The field regulator on a generator's controller board gives off 14 W, which has to leave through the board's underside into air that a blower draws through the wiring box at up to 40 °C. The sink sits against a 0.5 mm thermal pad under the board and passes down through a 48 × 62 mm window in the controller's plastic case, whose underside lies 30 mm below the board; the air moves mainly along the window's 48 mm side. Measured from the window's corner, the board has 3.2 mm holes at 5.5, 56 mm and 41, 6 mm (short side first), and 20,000 sinks are needed a year.

The heat must get past the plastic case before the air can take it, so height matters most here. The sink is 64 mm high and stands about 34 mm out of the case. Its plan of 46 × 60 mm leaves 1 mm all round in the window.

The section is constant, so I saw it from a 6063-T6 extrusion and only drill it. Eight fins, 59 mm high, run along the air's path. Only their lower 34 mm stand in it; the rest is inside the case, where the air hardly moves. The sides below the case give 8 × 2 × 34 × 46 = 25,000 mm². With an assumed 10 W/m²K that is 14 / (10 × 0.025) = 56 K over the air, or 96 °C in air of 40 °C, to be tested together with the case's edge, 1 mm away.

Each fin tapers from 2.2 to 1.2 mm, because less heat flows toward its tip. The taper also makes the extrusion die's tongues widest at their roots, where they are loaded most.

The base is 5 mm thick, for the threads of two 2.9 mm tapping screws. Their 2.5 mm pilots fall between fins, so the drill and the screws' tips run free.

CAD program (FreeCAD, mm):

```python
"""Regulator sink. Takes 14 W from the field regulator through the board's vias.

The origin is the controller's: the window's corner is at x = 33, y = -7, and the board's underside at z = -5.6, with z up. x runs along the window's short side.
"""

import FreeCAD as App
import Part
from FreeCAD import Vector

BOARD_Z = -5.6
SINK, SINK_H, SINK_FINS, SINK_PAD, SINK_SCREWS = (34, 80, -6, 54), 64, 8, 0.5, [(38.5, 49), (74, -1)]


def sink_section():
    """Base and tapered fins, as (y, z)."""
    (y0, y1), top, base, root, tip = SINK[2:], BOARD_Z - SINK_PAD, 5, 2.2, 1.2
    middles = [y0 + root / 2 + (y1 - y0 - root) * k / (SINK_FINS - 1) for k in range(SINK_FINS)]
    return [(y1, top), (y0, top), *[(y + half, top - depth) for y in middles for half, depth in ((-root / 2, base), (-tip / 2, SINK_H), (tip / 2, SINK_H), (root / 2, base))]]


x0, x1 = SINK[:2]
points = [Vector(x0, y, z) for y, z in sink_section()]
part = Part.Face(Part.makePolygon(points + points[:1])).extrude(Vector(x1 - x0, 0, 0))
screws = [Part.makeCylinder(2.5 / 2, SINK_H, Vector(x, y, BOARD_Z - SINK_H)) for x, y in SINK_SCREWS]

result = part.cut(screws)
Part.show(result)
```
